- Job: on a small drone, the battery's connector is strapped against the side of the battery, a soft pouch pack. This part lies between the two, so the hard connector can't dent the pack in a crash or creep out from under the strap.
- Connector: two mated halves, together 24 mm long and 15.6 mm high, with a flat side whose lowest 2.4 mm is chamfered away. One half stays on the craft, and this part is taped to it. The other half leaves with the battery at every change.
- The far face bears on a turn of the strap, 12 mm wide and 1 mm thick, that lies on the pack.
- Conditions: outdoors, 0 to 35 °C, sun, many battery changes a day.
- Quantity: 300 a year, one to each craft.

A plain rectangle of 3 mm EPDM rubber does the job. It is soft enough to spread the connector's edges over the pack and grips the strap under it.

At 23 x 15 mm it lies just inside the outline of the mated connector, 0.5 mm short at each end and 0.3 mm at top and bottom. It therefore backs both halves, and nothing of it stands out past the mated pair. It does have two free edges. The lowest 2.1 mm lies behind the chamfer, where the connector doesn't touch it. And as the craft's half is only 16 mm of the 24, the pad's last 7.5 mm stands free whenever the battery's half is off. The tape must end with the craft's half, or it would hold the other one too. Corners are rounded to 3 mm, as square ones would be the first to peel from the tape.

It is cut from sheet along a programmed outline; a die would not pay for itself on 300 small rectangles.

The part in FreeCAD (millimetres):

```python
"""Plug pad."""

import FreeCAD as App
import Part
from FreeCAD import Vector

PAD_T = 3
PAD_R = 3
PLUG_PAD_W = 15
PLUG_PAD_L = 23

pad = Part.makeBox(
    PLUG_PAD_W, PLUG_PAD_L, PAD_T, Vector(-PLUG_PAD_W / 2, -PLUG_PAD_L / 2, 0)
)
corners = [
    e for e in pad.Edges
    if e.BoundBox.ZLength > PAD_T / 2
]
pad = pad.makeFillet(PAD_R, corners)

result = pad
Part.show(result)
```
